This part collects the torque of three planets and delivers it to the customer's coupling. Positions start at the face behind which the planets run.
- Planet pins: three of 8.125 mm on a 33.6 mm circle, each with 1,390 N at peak, 5.3 mm behind the face.
- A sun gear on the axis ends 0.5 mm behind the face and needs a hard stop 0.3 mm behind that same face.
- Bearings with 17 mm bores at 9.4 to 16.4 mm and at 18.9 to 26.9 mm, with a loose spacer between. The first has its seal from 20.5 mm diameter. Both go on from the shaft's tip.
- The housing is 48 mm inside up to 9.4 mm, where its floor begins.
- Shaft end: 14 h7, plain, from 31.4 to 61.4 mm, with an M5 centre thread.
- Loads: 70 Nm; 400 N across, 15 mm from the tip; 500 N inward.
- 1,500 a year.

A separate planet carrier would need a joint for 70 Nm in very little length, so carrier and shaft are one piece, turned from 42CrMo4. Torsion in the 14 mm end is 16 x 70,000 / (π x 14³) = 130 MPa, which tempered steel bears. A 1.2 mm fillet eases the step to the journal, and the coupling must clear it.

The carrier disc is 47 mm across and 8.9 mm thick, and clears the housing by 0.5 mm. The thickness is there for the overhung pins: their holes are 8.3 mm deep, about one diameter, with a 0.6 mm floor as a stop and a 4 mm vent.

A blind hole of 4.99 mm on the axis, 7.7 mm deep, takes an 8 mm hardened dowel that stands out 0.3 mm and stops the sun.

A 20 mm shoulder locates the first bearing and stays below its seal. The journal is ground to 17.01 mm. A groove in front takes a circlip, with room for a 0.5 mm shim.

The part in build123d (millimetres):

```python
"""Output shaft. Shaft and second carrier in one piece."""

from math import cos, radians, sin, tan
from types import SimpleNamespace as Sizes
from build123d import *

FRAME = 60
LEAD_IN = 0.5
EDGE = 0.3
OUTPUT_FIT = 0.01  # the middle of h7 lies so far under the size
BEARING_FIT = 0.01  # m5 journals
HOLE_UNDERSIZE = 0.01
END_PLAY = 0.2  # of each planetary stage
RELIEF, RELIEF_DEPTH = 1, 0.2  # run-out for the grinding wheel
M5 = Sizes(d=5, pitch=0.8, core=4.2, clear=5.5, head=8.5, key=4)  # ISO 4762
B16003 = Sizes(bore=17, d=35, width=8, inner=20.5, outer=32, balls=10, ball=4.5)  # inner, outer: where the seals end
B6903 = Sizes(bore=17, d=30, width=7, inner=20.5, outer=27, balls=11, ball=3.5)
CLIP_17 = Sizes(seat=17, groove=16.2, thick=1, width=1.1, back=2.3, lug=3.8, hole=1.7, gap=1)  # DIN 471
SHIM = 0.5  # nominal; chosen at assembly for tooth contact, backlash and end play
MODULE = 0.7
PLANETS = 3
RING_TEETH = 72
FIRST = Sizes(sun=18, planet=27, width=8, hole=8)  # hole: bored for a planet pin
SECOND = Sizes(sun=24, planet=24, width=10, hole=8.1)  # a full set of needles just closes round this pin
PIN_PRESS, PIN_FLOOR, PIN_VENT_D = 0.025, 0.6, 4  # planet pins are pressed home onto the floor of their holes
NEEDLE_D, NEEDLE_PLAY, NEEDLE_END_PLAY = 1.5, 0.01, 0.2
WASHER = 0.3
DISC = 0.5
CARRIER_D, CARRIER = 47, 4.7
THRUST_PIN_D = 5
THRUST_PIN = 8
THRUST_HOLE_D, THRUST_HOLE = THRUST_PIN_D - HOLE_UNDERSIZE, THRUST_PIN - WASHER  # on its floor the pin is level with the washers
SPIGOT_END_AT = 43.4
MOUNT_FACE_AT = 94.5
PILOT = 3
OUTER_BEARING_SUNK = 2.5  # under the pilot's face
SHAFT_D, SHAFT, COLLAR_AT, COLLAR_FILLET = 14, 30, 99.5, 1.2  # shaft end 14 x 30 as DIN 748, but h7
SHAFT_END_D = SHAFT_D - OUTPUT_FIT
CENTRE_D, CENTRE_ANGLE, CENTRE_THREAD = 8.1, 60, 12.5  # DIN 332-D M5
SHOULDER_D, SHOULDER = 20, 0.5
SPACER = 2.5
FIRST.disc_at = SPIGOT_END_AT
SECOND.disc_at = FIRST.disc_at + DISC + END_PLAY + FIRST.width + WASHER + CARRIER
for stage in (FIRST, SECOND):
    stage.at = stage.disc_at + DISC + END_PLAY
    stage.carrier_at = stage.at + stage.width + WASHER
    stage.needle = stage.width - NEEDLE_END_PLAY
    stage.pin_circle = MODULE * (stage.sun + stage.planet)
    stage.ratio = 1 + RING_TEETH / stage.sun
OUTPUT_SHIM_AT = MOUNT_FACE_AT + PILOT - OUTER_BEARING_SUNK
OUTPUT_GROOVE_AT = OUTPUT_SHIM_AT + SHIM + CLIP_17.thick - CLIP_17.width
OUTER_BEARING_AT = OUTPUT_SHIM_AT - B16003.width
FLANGE_STEP_AT = OUTER_BEARING_AT - SPACER  # step and spacer are equally long, so the bearings keep their own play
INNER_BEARING_AT = FLANGE_STEP_AT - B6903.width
TIP_AT = COLLAR_AT + SHAFT
OUTPUT_SHAFT = TIP_AT - SECOND.carrier_at
SECOND_CARRIER = INNER_BEARING_AT - SHOULDER - SECOND.carrier_at
for stage, thickness in ((FIRST, CARRIER), (SECOND, SECOND_CARRIER)):
    stage.seat = thickness - PIN_FLOOR
    stage.pin_d, stage.pin = stage.hole + PIN_PRESS, stage.width + WASHER + stage.seat
    stage.needle_circle = stage.pin_d + NEEDLE_D + NEEDLE_PLAY / 2
    stage.bore = stage.pin_d + 2 * NEEDLE_D + NEEDLE_PLAY
CENTRE_CONE = CENTRE_D / 2 / tan(radians(CENTRE_ANGLE / 2))


def polar(radius, angle):
    return radius * cos(angle), radius * sin(angle)


def bolt_circle(diameter, count, start=0):
    return [polar(diameter / 2, radians(start + 360 * k / count)) for k in range(count)]


FIRST.pins, SECOND.pins = bolt_circle(FIRST.pin_circle, PLANETS), bolt_circle(SECOND.pin_circle, PLANETS)


def half_section(corners):
    """The half section of a round piece, from (diameter, z) corners."""
    return Face(Wire.make_polygon([(d / 2, 0, z) for d, z in corners]))


def ring_section(outside, bore, length, start=0):
    return half_section([(bore, start), (outside, start), (outside, start + length), (bore, start + length)])


def lead_in(diameter, z, way, edge=LEAD_IN, stock=0):
    """The chamfer at which a diameter begins (way 1) or ends (way -1). In a bore, edge and grinding stock are negative."""
    return [(diameter - 2 * edge, z), (diameter + stock, z + way * abs(edge + stock / 2))][::way]


def rod_corners(diameter, length, edge=EDGE, start=0, stock=0):
    """A diameter with both ends chamfered."""
    return lead_in(diameter, start, 1, edge, stock) + lead_in(diameter, start + length, -1, edge, stock)


def solid_section(outside):
    return half_section([(0, outside[0][1]), *outside, (0, outside[-1][1])])


def groove_section(diameter, start, width):
    return ring_section(FRAME, diameter, width, start)


def relief(diameter, start):
    return diameter - 2 * RELIEF_DEPTH, start, RELIEF


def drill_point(diameter):
    """The length of a 140 degree point."""
    return diameter / 2 * tan(radians(20))


def core_depth(thread, depth):
    return depth + 3 * thread.pitch


def drilled_hole(diameter, depth, edge=EDGE, flat=False):
    """A hole down from z = 0, with a chamfered mouth."""
    mouth = [(diameter + 2 * edge, 0)] if edge else []
    corners = [(0, 0), *mouth, (diameter, -edge), (diameter, -depth), (0, -depth - (0 if flat else drill_point(diameter)))]
    return Solid.revolve(half_section(corners), 360, Axis.Z)


def pin_seat(stage):
    """A planet pin's hole, up from z = 0, with a vent through its floor."""
    corners = [*lead_in(stage.hole, 0, 1, -EDGE), (stage.hole, stage.seat), (PIN_VENT_D, stage.seat), (PIN_VENT_D, stage.seat + PIN_FLOOR)]
    return Solid.revolve(solid_section(corners), 360, Axis.Z)


def tapped_hole(thread, depth):
    """A blind thread down from z = 0, with its core hole below."""
    floor = core_depth(thread, depth)
    corners = [(0, 0), (thread.d, 0), (thread.d, -depth), (thread.core, -depth), (thread.core, -floor), (0, -floor - drill_point(thread.core))]
    return Solid.revolve(half_section(corners), 360, Axis.Z)


def output_shaft_outside(stock=0):
    """Carrier disc, bearing shoulder, journal and shaft end."""
    journal = B16003.bore + BEARING_FIT
    shoulder, collar = SECOND_CARRIER + SHOULDER, OUTPUT_SHAFT - SHAFT
    return [*rod_corners(CARRIER_D, SECOND_CARRIER), (SHOULDER_D + 2 * SHOULDER, SECOND_CARRIER), (SHOULDER_D, shoulder),
            (journal + stock, shoulder), *lead_in(journal, collar, -1, EDGE, stock), (SHAFT_END_D, collar), *lead_in(SHAFT_END_D, OUTPUT_SHAFT, -1)]


OUTPUT_GROOVES = [relief(B6903.bore, INNER_BEARING_AT - SECOND.carrier_at), (CLIP_17.groove, OUTPUT_GROOVE_AT - SECOND.carrier_at, CLIP_17.width)]
FIRST.turn, SECOND.turn = 0, 180 / (SECOND.sun + RING_TEETH)

collar = OUTPUT_SHAFT - SHAFT
with BuildPart() as shaft:
    revolve(solid_section(output_shaft_outside()), Axis.Z)
    # The fillet runs out at the collar's chamfer
    with BuildSketch(Plane.XZ):
        with Locations((SHAFT_END_D / 2 + COLLAR_FILLET, collar + COLLAR_FILLET)):
            Rectangle(COLLAR_FILLET, COLLAR_FILLET, align=Align.MAX)
            Circle(COLLAR_FILLET, mode=Mode.SUBTRACT)
    revolve(axis=Axis.Z)
    for groove in OUTPUT_GROOVES:
        revolve(groove_section(*groove), Axis.Z, mode=Mode.SUBTRACT)
    with Locations(SECOND.pins):
        add(pin_seat(SECOND), mode=Mode.SUBTRACT)
    add(drilled_hole(THRUST_HOLE_D, THRUST_HOLE, flat=True), rotation=(180, 0, 0), mode=Mode.SUBTRACT)
    with Locations((0, 0, OUTPUT_SHAFT)):
        add(tapped_hole(M5, CENTRE_THREAD), mode=Mode.SUBTRACT)
        Cone(0, CENTRE_D / 2, CENTRE_CONE, align=(Align.CENTER, Align.CENTER, Align.MAX), mode=Mode.SUBTRACT)

result = shaft.part
```
